- Carries every plug and air line at the back of a palletizing robot's base.
- Datum: u across, v up, from the centre of a box opening's frame, 340 × 310 mm. A separate cover takes the frame above v 22.
- Frame: M6 threads at (±158, −143), (0, −143), (±158, 10), behind a soft gasket.
- Rectangular sockets, centre / cut-out / M4 spacing across, all 35 high with rows 32 apart: (−70, −102) / 108 / 130; (−86, −20) / 82 / 103; (27, −20) / 60 / 83.
- Round socket M25 at (45, −95).
- Six M16 air unions at u 100, v −100, −64, −28, and u 132, v −82, −46, −10.
- Earth screw M6 at (0, −61), from behind. The plate must conduct to it.
- Fitters pull heavy plugs by hand.
- 400 a year.

Everything here is a hole in one flat face, so the plate is laser cut from 4 mm S235. That thickness stands the pull on the plugs, and gives nearly six turns to the sockets' M4 threads and four to the earth screw. No nuts are then needed behind the rectangular sockets. These threads are drilled and tapped after cutting.

The plate is 340 mm wide and runs from the frame's lower edge to v 21.5, which leaves half of the 1 mm gap to the cover above. Five 6.6 mm holes take the frame's screws.

The round openings are 25.3 and 16.3 mm, 0.3 over their threads, and the cut-outs have 3 mm corners. Zinc plating protects the steel and still conducts to the earth screw.

Hands work round this plate, and it is too large to tumble, so its outline has a ground 0.5 mm chamfer.

CAD program (OpenSCAD, mm):

```openscad
// Connector plate.

$fn = 96;

BOX_HALF = 170;
PANEL_SPLIT = 22;  // the connector plate lies below it, the battery cover above
PANEL_SCREWS = [for (u = [-158, 0, 158], v = [-143, PANEL_SPLIT - 12, PANEL_SPLIT + 12, 143])
    if (u != 0 || abs(v) > 100) [u, v]];
PLATE_EDGE = 0.5;  // chamfer round the outline, on both faces

// housings 24 B, 16 B and 10 B: place on the plate, screw spacing, cut-out
HEAVY_SOCKETS = [
    [[-70, -102], 130, 108],  // Power
    [[-86, -20], 103, 82],    // Auxiliary
    [[27, -20], 83, 60],      // Encoder
];
USER_SOCKET = [45, -95];
PLATE_EARTH = [0, -61];
AIR_PORTS = [for (k = [0:2], p = [[100, -100], [132, -82]]) p + [0, 36 * k]];
PANEL_T = 4;
PANEL_HALF = 155;
SOCKET_ROWS = [-16, 16];

CORNER_R = 4;
WINDOW_H = 35;
WINDOW_R = 3;
SCREW_D = 6.6;
USER_SOCKET_D = 25.3;
AIR_PORT_D = 16.3;
SOCKET_THREAD = 4;
EARTH_THREAD = 6;
eps = 0.1;

module blank() {
    hull()
        for (u = [-BOX_HALF + CORNER_R, BOX_HALF - CORNER_R],
             v = [-PANEL_HALF + CORNER_R, PANEL_SPLIT - 0.5 - CORNER_R])
            translate([u, v, 0]) {
                cylinder(r = CORNER_R - PLATE_EDGE, h = PANEL_T);
                translate([0, 0, PLATE_EDGE])
                    cylinder(r = CORNER_R, h = PANEL_T - 2 * PLATE_EDGE);
            }
}

module holes(places, d) {
    for (p = places)
        translate(p) circle(d = d);
}

module window(cut) {
    offset(r = WINDOW_R)
        square([cut - 2 * WINDOW_R, WINDOW_H - 2 * WINDOW_R], center = true);
}

difference() {
    blank();

    translate([0, 0, -eps])
        linear_extrude(PANEL_T + 2 * eps) {
            holes([for (p = PANEL_SCREWS) if (p[1] < PANEL_SPLIT) p], SCREW_D);
            holes([USER_SOCKET], USER_SOCKET_D);
            holes(AIR_PORTS, AIR_PORT_D);

            for (s = HEAVY_SOCKETS)
                translate(s[0]) {
                    window(s[2]);
                    // socket threads
                    holes([for (u = [-s[1] / 2, s[1] / 2], v = SOCKET_ROWS) [u, v]], SOCKET_THREAD);
                }

            // earth thread
            holes([PLATE_EARTH], EARTH_THREAD);
        }
}
```
